This is the lowest structural member of an indoor delivery robot that weighs 78 kg loaded and is top-heavy, so weight here is welcome. Datum: midway between the drive wheels, x right, y back, heights from the floor. On its top face, at 44.7 mm, stand M6 posts at (±105, ±96), (±134, ±96), (±108, ±39) and (±58, 49). A roller block takes M6 screws from below at (0, −173) and (0, −157); its two 100 mm rollers turn about y = −187, start 19 mm from the middle, and may take the whole 770 N. Castors at (±136, ±172) sweep a radius of 63. Wheel brakes, 90 mm across, come down past it from x = ±127 outward. A battery 136 wide stands at y = 57 to 213, held by a gate with two M5 screws at x = ±36 facing y = 217. Axle clamp screws at (±100.5, ±17) need a key from below, and when the wheels hang, their 10.5 mm heads dip 1 mm below the top face. From above, the battery's straps take M5 screws at (±83, 71) and (±83, 97), and the wheel driver M4 screws at (±30, −94) and (±30, 44); all eight need threads in this part. Two M4 screws from below at (±8, −211), in 5.5 mm holes, draw down the front shell's bracket. We build 3,000 a year.

The neighbours leave a cross: a body between the castors, a nose between the rollers and a tail under the battery. I cut it by laser from 12.7 mm steel plate and powder coat it. The pilot holes for its M4 and M5 threads, 3.3 and 4.2 mm, are too fine for the laser in this plate, and are drilled. At about 7.6 kg it puts weight where a top-heavy robot needs it.

The thickness also lets the gate's M5 threads go 14 mm deep into the tail's edge, with 3.8 mm of steel above and below. The nose is 32 mm wide, which leaves 3 mm to each roller. With all 770 N on the rollers, 56 mm ahead of the nose's root, the stress there is 43,100 / 860 = 50 MPa, far below the yield of 235.

The body ends at y = ±107 and the tail at x = ±71, each about 2 mm clear of the castors' sweep. A bay 20 mm deep in each side passes the brake. Four 13 mm holes let a key reach the axle clamps.

CAD program (build123d, mm):

```python
"""Chassis."""

import math
from build123d import *

SIDES = (1, -1)  # +x first, then -x
UP = (0, 0, 1)
EAST = (1, 0, 0)
BACK = (0, 1, 0)
CLEAR = {3: 3.4, 4: 4.5, 5: 5.5, 6: 6.6, 8: 9}  # ISO 273 clearance holes
PITCH = {3: 0.5, 4: 0.7, 5: 0.8, 6: 1, 8: 1.25, 10: 1.5, 12: 1, 16: 1}
ROLLER_Y = -187
ROLLER_BLOCK_SCREWS = (14, 30)
CHASSIS_T, CHASSIS_LOW, CHASSIS_X, CHASSIS_Y, BRAKE_BAY = 12.7, 32, 143, 107, (20, 94)
NOSE_ROOT, NOSE_START, NOSE_END, TAIL_X, TAIL_Y = 60, -131, -228, 71, 217
CHASSIS_Z = CHASSIS_LOW + CHASSIS_T
SHELL_BRACKET, SHELL_BRACKET_SCREW = (32, 26, 7), (8, 17)  # wide, foot, edge over the upright's hole
POST_D = 15.875
CASTOR_POSTS = [(105, 96), (134, 96)]
POST_THREAD = 14
GUIDE_AT = (108, 39)
HANGER_X = 100.5
HANGER_SCREW = 17
BATTERY = (136, 156, 135)
BATTERY_PAD = (80, 46, 6)
BATTERY_Y = TAIL_Y - BATTERY_PAD[2] * 2 / 3 - BATTERY[1] / 2  # the gate squeezes its foam pad by a third
STRAP_Y = 84
STRAP_SCREW = (83, 13)
GATE_SCREW = 36
BATTERY_STOP = (58, BATTERY_Y - (BATTERY[1] + POST_D) / 2)
DRIVER_Y = -25
DRIVER_SCREW = (69, 30)


def tan(degrees):
    return math.tan(math.radians(degrees))


def at(point, z=UP, x=None):
    """A place at point, with its own z along z."""
    return Location(Plane(point, x_dir=x or (BACK if abs(z[0]) > 0.9 else EAST), z_dir=z))


def both(x, y):
    """The four mirror images of x, y."""
    return [(s * x, t * y) for s in SIDES for t in SIDES]


def hat(*half):
    """A half section, and its mirror image."""
    return [(-u, v) for u, v in half[::-1]] + list(half)


def drill(d, places, reach=8):
    """Holes through the wall at places, in the part that is being built."""
    with Locations(*places):
        Cylinder(d / 2, 2 * reach, mode=Mode.SUBTRACT)


def level(points, z, way=UP):
    return [at((x, y, z), way) for x, y in points]


def about(centre, points):
    return [(centre[0] + x, centre[1] + y) for x, y in points]


def paired(points):
    """Points on the right side, then their mirror images."""
    return [(s * x, y) for s in SIDES for x, y in points]


LOW_POSTS = [(s * x, t * y) for s, t in both(1, 1) for x, y in CASTOR_POSTS]
GUIDES = both(*GUIDE_AT)
POST_SCREWS = GUIDES + paired([BATTERY_STOP]) + LOW_POSTS
NOSE_SCREWS = [(0, ROLLER_Y + y) for y in ROLLER_BLOCK_SCREWS]
DRIVER_SCREWS = about((0, DRIVER_Y), both(*DRIVER_SCREW[::-1]))
STRAP_SCREWS, GATE_SCREWS = about((0, STRAP_Y), both(*STRAP_SCREW)), [at((s * GATE_SCREW, TAIL_Y, CHASSIS_LOW + CHASSIS_T / 2), BACK) for s in SIDES]
NOSE_FEET = about((0, NOSE_END), paired([SHELL_BRACKET_SCREW]))


def chassis_plate():
    """A cross: its nose runs out between the rollers, its tail under the battery between the rear castors."""
    nose_x = SHELL_BRACKET[0] / 2
    with BuildPart() as chassis:
        with BuildSketch(Plane.XY.offset(CHASSIS_LOW)) as plan:
            Polygon(*hat((nose_x, NOSE_END), (nose_x, NOSE_START), (NOSE_ROOT, -CHASSIS_Y), (CHASSIS_X, -CHASSIS_Y), (CHASSIS_X, CHASSIS_Y), (TAIL_X, CHASSIS_Y), (TAIL_X, TAIL_Y)), align=None)
            with Locations(*paired([(CHASSIS_X, 0)])):
                Rectangle(2 * BRAKE_BAY[0], BRAKE_BAY[1], mode=Mode.SUBTRACT)
            fillet(plan.vertices(), 5)
        extrude(amount=CHASSIS_T)
        drill(CLEAR[6], level(POST_SCREWS + NOSE_SCREWS, CHASSIS_Z), CHASSIS_T)
        drill(13, level(both(HANGER_X, HANGER_SCREW), CHASSIS_Z), CHASSIS_T)  # a key reaches the axle clamps through these
        drill(5, level(STRAP_SCREWS, CHASSIS_Z), CHASSIS_T)
        drill(4, level(DRIVER_SCREWS, CHASSIS_Z), CHASSIS_T)
        drill(CLEAR[5], level(NOSE_FEET, CHASSIS_Z), CHASSIS_T)
    return chassis.part


def tapped(d, deep):
    """A blind thread from z = 0 down, with its pilot hole and the drill's point."""
    r, pilot = (d - PITCH[d]) / 2, deep + 3 * PITCH[d]
    with BuildPart() as hole:
        with BuildSketch(Plane.XZ):
            Polygon((0, 0), (0, -pilot - r * tan(31)), (r, -pilot), (r, -deep), (d / 2, -deep), (d / 2, 0), align=None)
        revolve()
    return hole.part


with BuildPart() as chassis:
    add(chassis_plate())
    with Locations(*GATE_SCREWS):
        add(tapped(5, POST_THREAD), mode=Mode.SUBTRACT)

result = chassis.part
```
